An engine slides on its bed to tension two V-belts. I need the lug through which a screw draws it.

The lug stands on the engine's front rail, a steel bar 44 mm wide and 15 mm thick. The screw is M12 and runs along the rail, with its axis 15 mm above the rail's top and over its middle. The screw's head bears on a fixed bracket, where it passes an upright slot 14 mm wide, so sideways it has only 1 mm to spare on each side. A lock nut, 18 mm across flats, tightens against the lug's face toward the bracket. That face must be flat and free.

The belts pull with 800 N. Until the bed is clamped, the screw holds all of it. The lug sits in the open, near oil and dust. One per machine, 1,000 a year.

The lug is a small block with one thread, so I cut it by laser from 15 mm S235 plate and weld it to the rail.

It is 30 mm wide on the 44 mm rail, which leaves 7 mm at each side for the weld. It stands 30 mm high, with the screw in the middle. The belts bend it at its foot with 800 N × 15 mm = 12 N m. At a section modulus of 30 × 15² / 6 = 1,125 mm³ that is 11 N/mm².

The thickness serves the thread: 15 mm gives M12 more than eight turns. The hole is drilled and tapped in a jig after welding. Weld shrinkage then cannot push the screw off its line, where the bracket allows only 1 mm.

The face toward the bracket gets no weld, so the lock nut seats flat. The upper corners are rounded to 8 mm.

The part in FreeCAD (millimetres):

```python
"""Rail lug.

The origin lies on the screw's axis, in the face away from the bracket.
Y points up and Z toward the bracket; the rail's top is at Y = -15.
"""

import FreeCAD as App
import Part
from FreeCAD import Vector

BASE_H = 54
WHEEL_D = 110
AXLE_D = 16
AXLE_SEAT = 2
DECK = WHEEL_D / 2 + AXLE_D / 2 - AXLE_SEAT + BASE_H
PAD_H = 18
RAIL_T = 15
RAIL_Z = DECK + PAD_H
LUG_T = 15
SCREW_Z = 163

height = SCREW_Z - RAIL_Z - RAIL_T
part = Part.makeBox(30, height + 15, LUG_T, Vector(-15, -height, 0))
corners = [
    e for e in part.Edges
    if abs(e.CenterOfMass.y - 15) < 0.01 and abs(abs(e.CenterOfMass.x) - 15) < 0.01
]
part = part.makeFillet(8, corners)
part = part.cut(Part.makeCylinder(12 / 2, LUG_T + 2, Vector(0, 0, -1)))  # M12

result = part
Part.show(result)
```
